- Carries and fixes one end of three worktop slats in a sliding table top, close to the joint in the middle.
- Datum: worktop surface, midway between the two stiles.
- Stiles 320 mm apart, with round-ended mortises 35 mm long, 6.2 mm high and 19 mm deep, centred 18 mm below the surface.
- Slats, 15 mm thick and 103 mm wide, lie on top, centred at -105.75, 0 and 105.75 mm. They swell and shrink across their width.
- The batten slides over the rim of a lift-out basin, 36 mm below the surface, and must not touch it.
- Load: 125 N from the slats.
- Damp from basin and rain. 4,000 a year.

Between the slats and the basin's rim there are 21 mm. I make the batten 18 mm thick and 40 mm wide, in oiled acacia, which keeps 3 mm clear of the rim. Over 320 mm the load gives 125 x 320 / 8 = 5,000 Nmm, under 3 MPa even where a screw hole is cut out.

The tenons, 30 x 6 x 18 mm, are flush with the top face. They match the mortises' height, and the router cuts them from one side in one set-up, running out into their edges so that the shoulders close.

Six screws hold the slats from below, two to each, 22 mm either side of its centreline, which keeps it from cupping. The holes are 4.5 mm for 3.5 mm screws, so a screw can lean as its slat swells. They are countersunk, so that no head hangs into the 3 mm over the basin. Screws 30 mm long enter the slats by 12 mm and stay 3 mm below the worktop.

The part in FreeCAD (millimetres):

```python
"""Top batten, its slat side up (+z); the origin is its middle, 24 mm below the worktop surface."""

import FreeCAD as App
import Part
from FreeCAD import Vector

DEPTH = 520
EASE = 1.5  # radius on the edges of the wood
BATTEN_TENON = (30, 6, 18)
RELIEF_R = 3.5  # the cutter runs out into both edges of a tenon, so that its shoulders close
SCREW_HEAD = 7
WIDE_HOLE = 4.5  # lets a screw lean as a slat grows
BATTEN_W, BATTEN_T, SLAT_SCREW_YS = 40, 18, (-22, 22)  # two screws across a slat keep it flat
BATTEN_TENON_Z = (BATTEN_T - BATTEN_TENON[1]) / 2
STILE_W = 100
TOP_SLAT_W = 103
PANEL_W = DEPTH - 2 * STILE_W
TOP_GAP = (PANEL_W - 3 * TOP_SLAT_W) / 4  # room for wet slats to swell
TOP_SLAT_YS = [i * (TOP_SLAT_W + TOP_GAP) for i in (-1, 0, 1)]
BATTEN_SCREW_YS = [y + dy for y in TOP_SLAT_YS for dy in SLAT_SCREW_YS]
ENDS = (-1, 1)


def board(length, width, height):
    """Moulded stock along x, with eased edges."""
    box = Part.makeBox(length, width, height, Vector(-length / 2, -width / 2, -height / 2))
    edges = [e for e in box.Edges if abs(e.tangentAt(e.FirstParameter).x) > 0.99]
    return box.makeFillet(EASE, edges)


def tenoned(length, width, height, tenon, z=0, ends=ENDS):
    """A board with a tenon beyond each of these ends."""
    wide, thick, long = tenon
    tenons = []
    for end in ends:

        def point(x, y):
            return Vector(end * (length / 2 + x), y, z - thick / 2)

        y = wide / 2
        outline = Part.Wire([
            Part.Arc(point(0, -y), point(RELIEF_R, RELIEF_R - y), point(2 * RELIEF_R, -y)).toShape(),
            Part.LineSegment(point(2 * RELIEF_R, -y), point(long, -y)).toShape(),
            Part.LineSegment(point(long, -y), point(long, y)).toShape(),
            Part.LineSegment(point(long, y), point(2 * RELIEF_R, y)).toShape(),
            Part.Arc(point(2 * RELIEF_R, y), point(RELIEF_R, y - RELIEF_R), point(0, y)).toShape(),
            Part.LineSegment(point(0, y), point(0, -y)).toShape(),
        ])
        tenons.append(Part.Face(outline).extrude(Vector(0, 0, thick)))
    return board(length, width, height).multiFuse(tenons).removeSplitter()


length = PANEL_W
tenon_z = BATTEN_TENON_Z
screw_ys = BATTEN_SCREW_YS

underside = -BATTEN_T / 2

holes = []
for y in screw_ys:
    start = Vector(y, 0, underside)
    holes.append(Part.makeCylinder(WIDE_HOLE / 2, BATTEN_T, start))
    holes.append(Part.makeCone(SCREW_HEAD / 2, 0, SCREW_HEAD / 2, start))

result = tenoned(length, BATTEN_W, BATTEN_T, BATTEN_TENON, tenon_z).cut(holes).removeSplitter()
Part.show(result)
```
